The turning floor of a camera head, outdoors. Datum: its upper face on the pan axis, z up.
- Two 6005 bearings (47 × 12), already pressed on a fixed spindle, lie at z −45 to −33 and −15 to −3. A plate under them, with three M4 screws on a 57 circle, must not squeeze them.
- Head housing: sits at z −3; mouth 150 across, outside 168, six M3 threads on a 157 circle.
- Fixed drum below: 156 across, its rim at z −13. On its 120 neck, which is 114 inside and ends at z −5.5, a rubber V-ring, 133 across, needs a smooth running face at z −4. Rain must not reach it.
- On top: a worm drive (two M5 at x ±10, y 42, and two 3 mm dowels at x 0 and −16, y 44), an encoder (two M3 at x ±11, y −28) and a cable driver (two M3 at x −44, y ±6).
- Load: 8 kg, and a 160 N shove 112 above the datum.
- 100 a year.

Nearly every face here is round about one axis, so the hub is turned from 6061 bar. The bearing seat comes in the first chucking.

The seat is 47.03, so the hub slides over bearings that are already on the spindle; retaining compound fixes it. A 3 mm lip stops it on the upper bearing. The boss ends 0.4 below the lower one, so the retaining plate seats on the hub and leaves the bearings free. They stand 30 apart: a shove of 160 N, 151 above the lower one, puts 160 × 151 / 30 = 805 N on the upper one, which is little for a 6005.

A 149.9 spigot centres the housing. Against rain, a skirt hangs to z −14, 1 below the drum's rim and 4.2 outside it. Behind it, a recess gives the V-ring its face at z −4, which stays unpainted.

The floor is 8 thick where the drives are screwed on, 5 at the housing's screws, and 4 over the seal.

The model, in build123d:

```python
"""Pan hub. The floor of the head: bearings below, worm drive above. Its skirt hangs over the drum, and the V-ring's lip runs on the bare roof of a recess behind that.
It slides over the bearings once they are on the spindle: a seat with 0.03 of play, and retaining compound."""

import math
from build123d import *

SIDES = (-1, 1)  # signs of a mirrored pair
SHEET = 2
RING_TOP = 990
HEAD_PLATE_T = 48
PAN_PLATE_T = 12
PAN_Z = RING_TOP + HEAD_PLATE_T + PAN_PLATE_T
DRUM_H = 45
SKIRT_D = 168
SKIRT_Z = 1093
NECK_Z = 1104
MOUTH_D = 150
SKIRT_PCD = 157
DECK_STEP = 3
BEARING_SINK = 3
V_RING_FITTED = 8
SKIRT_BORE, HUB_FLANGE, HUB_BOSS, SEAL_ROOF = 164.4, 5, 68, (104, 142)
SPINDLE_SHOULDER = 12
PAN_BOSS_PCD = 57
HUB_FOOT_Z = PAN_Z + SPINDLE_SHOULDER - 0.4  # the retainer seats on the hub, and doesn't pinch the bearings
BRACKET_DOWELS = [(0, 44), (-16, 44)]
BRACKET_HOLES = [(s * 10, 42) for s in SIDES]
ENCODER_HOLES = [(s * 11, -28) for s in SIDES]
DRIVER_HOLES = [(-44, s * 6) for s in SIDES]
PITCH = {2: 0.4, 3: 0.5, 4: 0.7, 5: 0.8, 6: 1, 8: 1.25, 10: 1.5}
CLEAR = {2: 2.4, 3: 3.4, 4: 4.5, 5: 5.5, 6: 6.6, 8: 9, 10: 11}
BEARINGS = {"6205": (25, 52, 15), "6005": (25, 47, 12), "6805": (25, 37, 7), "6201": (12, 32, 10), "625": (5, 16, 5)}
TIGHT = 0.02  # interference of the dowels
SLIP_FIT = 0.03  # play of a seat that slides together
FLIP = Rot(180, 0, 0)


def spots(place, points, z=0):
    return [place * Pos(x, y, z) for x, y in points]


def behind(places, depth):
    """The same places on the far face of a wall."""
    return [place * Pos(0, 0, -depth) * FLIP for place in places]


def polar(r, angle):
    return r * math.cos(math.radians(angle)), r * math.sin(math.radians(angle))


def circle_of(pcd, count, start=0):
    return [polar(pcd / 2, start + 360 * k / count) for k in range(count)]


HERE = Location()


def turned(*profile, mode=Mode.ADD):
    """Revolves a profile of (diameter, z) about z; a third number chamfers that corner."""
    points, outline = [Vector(p[0] / 2, p[1]) for p in profile], []
    for k, (point, corner) in enumerate(zip(points, profile)):
        beside = (points[k - 1], points[(k + 1) % len(points)])
        outline += [point + (other - point).normalized() * corner[2] for other in beside] if len(corner) > 2 else [point]
    with BuildSketch(Plane.XZ) as section:
        Polygon(*outline, align=None)
    revolve(section.sketch, Axis.Z, mode=mode)


def sunk(places, *profile):
    with BuildPart() as cutter:
        turned(*profile)
    with Locations(*places):
        add(cutter.part, mode=Mode.SUBTRACT)


def holes(places, d, depth=SHEET):
    sunk(places, (0, 0.5), (d, 0.5), (d, -depth), (0, -depth))


def tapped(places, d, depth):
    """Blind threads, with the tap drill three pitches deeper."""
    core = math.ceil(round((d - PITCH[d]) * 10, 6)) / 10
    floor = -depth - 3 * PITCH[d]
    sunk(places, (0, 0.5), (d, 0.5), (d, -depth), (core, -depth), (core, floor), (0, floor - 0.3 * core))


def hub_blank():
    seat, low, skirt = BEARINGS["6005"][1] + SLIP_FIT, HUB_FOOT_Z - NECK_Z - DECK_STEP, SKIRT_Z - NECK_Z - DECK_STEP
    with BuildPart() as blank:
        turned((seat, low, 0.5), (HUB_BOSS, low, 0.5), (HUB_BOSS, skirt, 2), (SKIRT_D, skirt, 0.5), (SKIRT_D, -DECK_STEP), (MOUTH_D - 0.1, -DECK_STEP), (MOUTH_D - 0.1, 0, 0.5), (41, 0), (41, -BEARING_SINK), (seat, -BEARING_SINK))
    return blank.part


low, skirt, under, roof = (z - NECK_Z - DECK_STEP for z in (HUB_FOOT_Z, SKIRT_Z, NECK_Z - HUB_FLANGE, PAN_Z + DRUM_H + V_RING_FITTED))
with BuildPart() as hub:
    add(hub_blank())
    for (inner, outer), z in (((HUB_BOSS + 6, SKIRT_BORE), under), (SEAL_ROOF, roof)):
        turned((inner, skirt), (outer, skirt), (outer, z), (inner, z), mode=Mode.SUBTRACT)
    holes(spots(HERE, circle_of(SKIRT_PCD, 6), -DECK_STEP), CLEAR[3], HUB_FLANGE)
    tapped(behind(spots(HERE, circle_of(PAN_BOSS_PCD, 3), low), 0), 4, 10)
    holes(spots(HERE, BRACKET_HOLES), 5, -under)
    holes(spots(HERE, BRACKET_DOWELS), 3 - TIGHT, -under)
    tapped(spots(HERE, ENCODER_HOLES), 3, 7)
    holes(spots(HERE, DRIVER_HOLES), 3, -under)

result = hub.part
```
